Under a camera dolly's pan spindle hangs a fork-shaped yoke holding the camera. This part is its top member. Datum: the pan axis, at the roof of the channel in the spindle's saddle.

- Saddle: a channel 38.5 mm wide, 38.1 mm deep and 92 mm long. Two M6 screws enter it from below, 35 mm either side of the axis, each in a cup sleeve of Ø13.8 that supports its head. The sleeve's Ø26 rim, 1.2 mm thick, lies under this part.
- Legs: 38.1 mm square tubes, 2 mm wall, with outer faces 440 mm apart. The joints inside the corners take M4 screws at mid-width, 37 and 71 mm from the outer corner. The corner is cut at 45°, from 32 mm.
- Cables of 7 and 2.5 mm come down the axis and go on into one leg.
- The camera sweeps past 44 mm below the datum.
- Load: 13 kg at up to 14.3 m/s², and 59 N sideways 280 mm below.
- Outdoors. Ten a year.

The cables must run inside and the legs are tubes, so this is the same 38.1 × 2 mm tube in 6061. It fills the saddle's channel and stays 6 mm above the camera's sweep; the rims of the sleeves stay 4.7 mm above it.

At the saddle screws, half of 186 N on a 166 mm arm gives 15 N m, and the sideways pull adds about 16 if one leg takes all of it. With the holes taken out, the section sees about 13 MPa. The sag at a leg is only some 0.03 mm.

The tube is sawn to 440 mm and its ends milled to the mitre and the 45° cut. Eight holes in its sides take the M4 screws. The upper wall has 6.6 mm holes for the two M6 screws. The lower wall has 14 mm holes, so the cup sleeves pass through and bear on the upper wall too; otherwise the screws would draw the lower wall in. A Ø20 hole on the axis leaves room for a grommet round both cables.

The part in CadQuery (millimetres):

```python
"""Yoke bridge, drawn upside down: z = 0 is its upper face, at the datum, and +z points down."""

import cadquery as cq

SIDES = (-1, 1)
CLEARANCE = {4: 4.5, 6: 6.6}

TUBE, TUBE_WALL = 38.1, 2
YOKE_W = 440
CORNER_CUT, CORNER_SCREWS = 32, (37, 71)
CRUSH_D = 14

YOKE_PCD = 70
YOKE_WAY = 20
BRIDGE_SCREWS = [(e * (YOKE_W / 2 - x), 0) for e in SIDES for x in CORNER_SCREWS]
YOKE_BOLTS = [(s * YOKE_PCD / 2, 0) for s in SIDES]


def tube_blank(length):
    """Square tube along x, its outer wall on z = 0, mitred and cut back for the frame's chamfered corners."""
    end = [(length / 2 - CORNER_CUT, 0), (length / 2 - CORNER_CUT / 2, CORNER_CUT / 2), (length / 2 - TUBE, TUBE)]
    start = [(-x, z) for x, z in end[::-1]]
    bore = cq.Workplane("XY", origin=(0, 0, TUBE / 2)).box(length + 2, TUBE - 2 * TUBE_WALL, TUBE - 2 * TUBE_WALL)
    return cq.Workplane("XZ").polyline(end + start).close().extrude(TUBE / 2, both=True).cut(bore)


corner_holes = (
    cq.Workplane("XZ", origin=(0, 0, TUBE / 2))
    .pushPoints(BRIDGE_SCREWS)
    .circle(CLEARANCE[4] / 2)
    .extrude(TUBE, both=True)
)
outer_wall = (
    cq.Workplane("XY", origin=(0, 0, -1))
    .pushPoints(YOKE_BOLTS)
    .circle(CLEARANCE[6] / 2)
    .extrude(TUBE / 2)
    .circle(YOKE_WAY / 2)
    .extrude(TUBE / 2)
) if False else (
    cq.Workplane("XY")
    .pushPoints(YOKE_BOLTS)
    .circle(CLEARANCE[6] / 2)
    .extrude(TUBE / 2)
)
yoke_way = cq.Workplane("XY").circle(YOKE_WAY / 2).extrude(TUBE / 2)
inner_wall = (
    cq.Workplane("XY", origin=(0, 0, TUBE / 2))
    .pushPoints(YOKE_BOLTS)
    .circle(CRUSH_D / 2)
    .extrude(TUBE)
)

result = tube_blank(YOKE_W).cut(corner_holes).cut(outer_wall).cut(inner_wall).cut(yoke_way)
```
